A vise's lead screw is pushed against its bearing when the jaws close. This piece holds the screw the other way, when they open, and sets its end play.

- Datum: the outer face of the vise's rear wall, a machined spot 48 mm across with a 25 mm bore.
- Screw: a 24.95 mm journal that ends level with the datum, then a relief of 21.5 mm from 2 to 11 mm outside it, then an M24x1.5 thread from 12 to 27 mm. The handle's socket starts there.
- End play must be adjustable to 0.1 mm at assembly and then stay put.
- Load: 20 kN away from the handle, if the user winds the nut hard against its rear stop.
- Coolant splash.
- 1,500 a year.

A plain ring would need a fitted spacer to reach 0.1 mm of play. I make the collar a nut instead: one turn on M24x1.5 moves it 1.5 mm, so the play is set by feel and then locked.

It is 45 mm across, to bear on the 48 mm spot, and 22 mm long, which leaves about 5 mm before the handle's socket. The first 12 mm are bored to 26 mm and lie over the relief. The last 10 mm are threaded. If half of the thread's cylinder is metal, 20 kN gives 20,000/(π × 24 × 5) = 53 MPa in shear, which C45 carries easily.

An M8 hole, 7 mm from the thrust face, takes a set screw that bears in the relief, so it cannot bruise the thread. Bore, thread and thrust face are turned in one chucking and so run true. Blackening resists the splash.

CAD program (CadQuery, mm):

```python
"""Collar."""

import cadquery as cq

EDGE = 0.5
COLLAR_D = 45
COLLAR_L = 22
COLLAR_THREAD = 24
COLLAR_BORE = 26
COLLAR_PLAIN = 12
LOCK_SCREW = 8
LOCK_AT = 7

lock_hole = (
    cq.Workplane("YZ", origin=(0, 0, LOCK_AT))
    .circle(LOCK_SCREW / 2)
    .extrude(COLLAR_D)
)

result = (
    cq.Workplane("XY")
    .circle(COLLAR_D / 2)
    .extrude(COLLAR_L)
    .edges("%CIRCLE")
    .chamfer(2 * EDGE)
    .faces(">Z")
    .workplane()
    .cskHole(COLLAR_THREAD, COLLAR_THREAD + 2 * EDGE, 90)
    .faces("<Z")
    .workplane()
    .cskHole(COLLAR_BORE, COLLAR_BORE + 2 * EDGE, 90, COLLAR_PLAIN)
    .cut(lock_hole)
)
```
